Carry a valve block, a terminal box and an air manifold, 0.9 kg in all, behind a robot's elbow. The arm lifts this bracket too: 1.5 kg at most.

Datum: shelf level, in the vertical plane on which the units seat, midway between the shelf screws. Coordinates are (forward, up), in mm.
- Shelf: four M6 at ±25 forward, 22 and 56 out from the plane on the units' side.
- M4 screws, from the units' side, backs unreachable: valve (−143, 25), (−92, 93); box (−163, 115), (−81, 209); manifold (−99, −63), (−99, −37).
- Leads pass through to the back at (−117, 65), (−122, 143) and (−122, 179); the box's cable glands there are up to 22.2 across.
- Cable tie mount, M5, on the back at (−15, 105).

Allow 5 g in an emergency stop. Dust, splashes. 1,200 a year.

One upright plate with a foot bent from it reaches every mounting point, including a narrow leg that drops below the shelf for the manifold.

I make it 6 mm thick so the M4 and M5 threads can be cut straight into it; six millimetres is one and a half diameters for M4. Steel of that size would weigh about 3 kg. Aluminium comes to 1.1. The alloy is 5052-H32, because it bends well where 6061-T6 would crack. An inside radius of one thickness is still tight for it at 6 mm, so a trial bend comes first.

The foot is 78 mm wide. Bracket and units together weigh 2 kg, so 5 g is about 100 N, some 102 mm above the shelf. On 78 x 6 mm that bends the plate to 22 MPa. The weight also lies some 72 mm behind the foot's middle, and that twist adds 8 MPa of shear.

Three 25 mm holes pass the leads and the box's cable glands. The outline is laser-cut and its edges are broken on both faces, since cables and hands touch them. Powder coat protects it from the wet dust.

The part in build123d (millimetres):

```python
"""Valve bracket: an upright plate on the casing's shelf. x is forward, z up, and the units sit on the -y side; the brief's datum lies at (-5, 36, 125)."""

import math
from collections import namedtuple
from build123d import *

PITCH = {3: 0.5, 4: 0.7, 5: 0.8, 6: 1, 8: 1.25, 10: 1.5, 12: 1.75, 14: 2, 16: 2}
CLEAR = {3: 3.4, 4: 4.5, 5: 5.5, 6: 6.6, 8: 9, 10: 11, 12: 13.5, 14: 15.5, 16: 18}
SHEET = 2
BRACKET_T = 6
SHELF_Z = 125


def up(x, y, z):
    return Pos(x, y, z)


def down(x, y, z):
    return Pos(x, y, z) * Rot(180, 0, 0)


def right(x, y, z):
    return Pos(x, y, z) * Rot(90, 0, 0)


def polar(r, angle):
    return r * math.cos(math.radians(angle)), r * math.sin(math.radians(angle))


def grid(at, xs, ys):
    return [at * Pos(x, y) for x in xs for y in ys]


def corners(points, radius=0):
    """The circles that round a polygon's corners; a third number is that corner's own radius."""
    circles = []
    for before, here, after in zip(points[-1:] + points[:-1], points, points[1:] + points[:1]):
        a, b = (Vector(*here[:2]) - Vector(*before[:2])).normalized(), (Vector(*after[:2]) - Vector(*here[:2])).normalized()
        r = math.copysign(here[2] if len(here) > 2 else radius, a.cross(b).Z)
        centre = Vector(*here[:2]) + Vector(-a.Y - b.Y, a.X + b.X) * (r / (1 + a.dot(b)))
        circles.append((centre.X, centre.Y, r))
    return circles


def oblong(x0, y0, x1, y1, radius=0):
    return corners([(x0, y0), (x1, y0), (x1, y1), (x0, y1)], radius)


def arcs(circles, inset=0, least=1.0):
    """Each circle's arc (x, y, r, from, to) on the outline moved in by inset; angles are those of the outward normal."""
    if len(circles) == 1:
        return [(*circles[0][:2], circles[0][2] - inset, 0, 360)]
    normals = [
        math.degrees(math.atan2(b[1] - a[1], b[0] - a[0]) - math.acos((a[2] - b[2]) / math.dist(a[:2], b[:2])))
        for a, b in zip(circles, circles[1:] + circles[:1])
    ]
    result = []
    for (x, y, r), start, end in zip(circles, normals[-1:] + normals[:-1], normals):
        sweep = (end - start) % 360 if r > 0 else -((start - end) % 360) if r < 0 else (end - start + 180) % 360 - 180
        kept = max(r - inset, min(r, least)) if r > 0 else min(r - inset, max(r, -least)) if r < 0 else 0
        dx, dy = polar((r - inset - kept) / math.cos(math.radians(sweep / 2)), start + sweep / 2)
        result.append((x + dx, y + dy, kept, start, start + sweep))
    return result


def outline(circles, inset=0):
    """The sketch inside those circles and their tangents."""
    parts = arcs(circles, inset)
    with BuildSketch() as sketch:
        if len(parts) == 1:
            with Locations(parts[0][:2]):
                Circle(parts[0][2])
        else:
            points = [[Vector(x, y) + Vector(*polar(r, a)) for a in (a0, (a0 + a1) / 2, a1)] for x, y, r, a0, a1 in parts]
            with BuildLine():
                for here, after in zip(points, points[1:] + points[:1]):
                    if (here[0] - here[2]).length > 1e-6:
                        ThreePointArc(*here)
                    Line(here[2], after[0])
            make_face()
    return sketch.sketch.face()


FEATURES = []  # the features drawn so far, with their sizes, for the machine programs


def note(kind, **sizes):
    FEATURES.append({"kind": kind, **sizes})


def revolved(points, at=Pos(), mode=Mode.ADD, arc=360):
    """A profile (r, z) or (r, z, corner radius), anticlockwise, revolved about z."""
    revolve(at * Rot(90, 0, 0) * outline(corners(points)), Axis(at.position, Plane(at).z_dir), arc, mode=mode)


def deburred(*places):
    """The open rims of the cut faces at these places are broken; too fine to draw on a cast or bent outline"""
    for at in places:
        note("rim", at=at)


def sunk(places, profile):
    with BuildPart(mode=Mode.PRIVATE) as cutter:
        revolved(profile)
    with Locations(*places):
        add(cutter.part, mode=Mode.SUBTRACT)


def tapped(places, m, depth):
    """A thread at its major diameter, over a tap drill three pitches deeper."""
    note("tap", places=places, m=m, depth=depth)
    core, deep = m - PITCH[m], depth + 3 * PITCH[m]
    sunk(places, [(0, -deep - 0.182 * core), (core / 2, -deep), (core / 2, -depth), (m / 2, -depth), (m / 2, 0), (0, 0)])


Leaf = namedtuple("Leaf", "at flat t")


def sheet(at, circles, t=SHEET, cuts=(), flat=Pos()):
    """A flat of sheet metal, t thick above its place, less the outlines in cuts."""
    with BuildSketch(mode=Mode.PRIVATE) as blank:
        add(outline(circles))
        for cut in cuts:
            add(outline(cut), mode=Mode.SUBTRACT)
    note("leaf", at=at, flat=flat, t=t, face=blank.sketch.face())
    extrude(at * blank.sketch.face(), t, dir=Plane(at).z_dir)
    return Leaf(at, flat, t)


def flange(leaf, a, b, angle, shape, cuts=()):
    """A bend of radius t on the edge a to b, and the flat beyond it, to the left: a length, or an outline about the edge's middle."""
    t, half = leaf.t, math.dist(a, b) / 2
    edge = Pos((a[0] + b[0]) / 2, (a[1] + b[1]) / 2) * Rot(0, 0, math.degrees(math.atan2(b[1] - a[1], b[0] - a[0])))
    centre, allowance = Pos(0, 0, 2 * t if angle > 0 else -t), math.radians(abs(angle)) * 1.38 * t
    hinge = Plane(leaf.at * edge * centre)
    section = leaf.at * edge * Rot(90, 0, 0) * outline(oblong(-half, 0, half, t))
    revolve(section, Axis(hinge.origin, hinge.x_dir * math.copysign(1, angle)), abs(angle))
    note("bend", flat=leaf.flat * edge, half=half, allowance=allowance, angle=angle)
    circles = shape if isinstance(shape, list) else oblong(-half, 0, half, shape)
    at = leaf.at * edge * centre * Rot(angle, 0, 0) * centre.inverse()
    return sheet(at, circles, t, cuts, leaf.flat * edge * Pos(0, allowance))


FLIP = Rot(180, 0, 0)


def both_faces(leaf):
    return leaf.at * Pos(0, 0, leaf.t), leaf.at * FLIP


def holes(d, points):
    return [[(x, y, d / 2)] for x, y in points]


def tab(width, length, radius=4):
    return corners([(-width / 2, 0), (width / 2, 0), (width / 2, length, radius), (-width / 2, length, radius)])


SHELF_SCREWS = grid(up(0, 0, SHELF_Z), (-30, 20), (-20, 14))
VALVE_WALL = right(0, 36, 0)
VALVE_HOLES, BOX_HOLES, MANIFOLD_HOLES = [(-148, 150), (-97, 218)], [(-168, 240), (-86, 334)], [(-104, 62), (-104, 88)]
VALVE_LEAD, BOX_GLANDS = (-122, 190), {16: (-127, 304), 12: (-127, 268)}  # by thread
BRACKET_MOUNT = VALVE_WALL * down(-20, 230, -BRACKET_T) * Rot(0, 0, -45)

foot = SHELF_Z + 2 * BRACKET_T
edge = [(-44, foot), (34, foot), (34, foot + 8, 3), (74, 180, 10), (74, 420, 10), (-45, 420, 10), (-78, 348, 10), (-178, 348, 6)]
edge += [(-178, 228, 6), (-158, 140, 6), (-116, 110, 10), (-116, 50, 6), (-92, 50, 6), (-92, foot + 8, 10), (-44, foot + 8, 3)]
with BuildPart() as part:
    wall = sheet(VALVE_WALL * Pos(0, 0, -BRACKET_T), corners(edge), BRACKET_T, holes(25, [VALVE_LEAD, *BOX_GLANDS.values()]))
    flange(wall, (34, foot), (-44, foot), 90, tab(78, 61), holes(CLEAR[6], [(-5 - p.position.X, 30 - p.position.Y) for p in SHELF_SCREWS]))
    tapped([VALVE_WALL * Pos(*p) for p in VALVE_HOLES + BOX_HOLES + MANIFOLD_HOLES], 4, BRACKET_T + 2)
    tapped([BRACKET_MOUNT], 5, BRACKET_T + 2)
    deburred(*both_faces(wall))

result = part.part
```
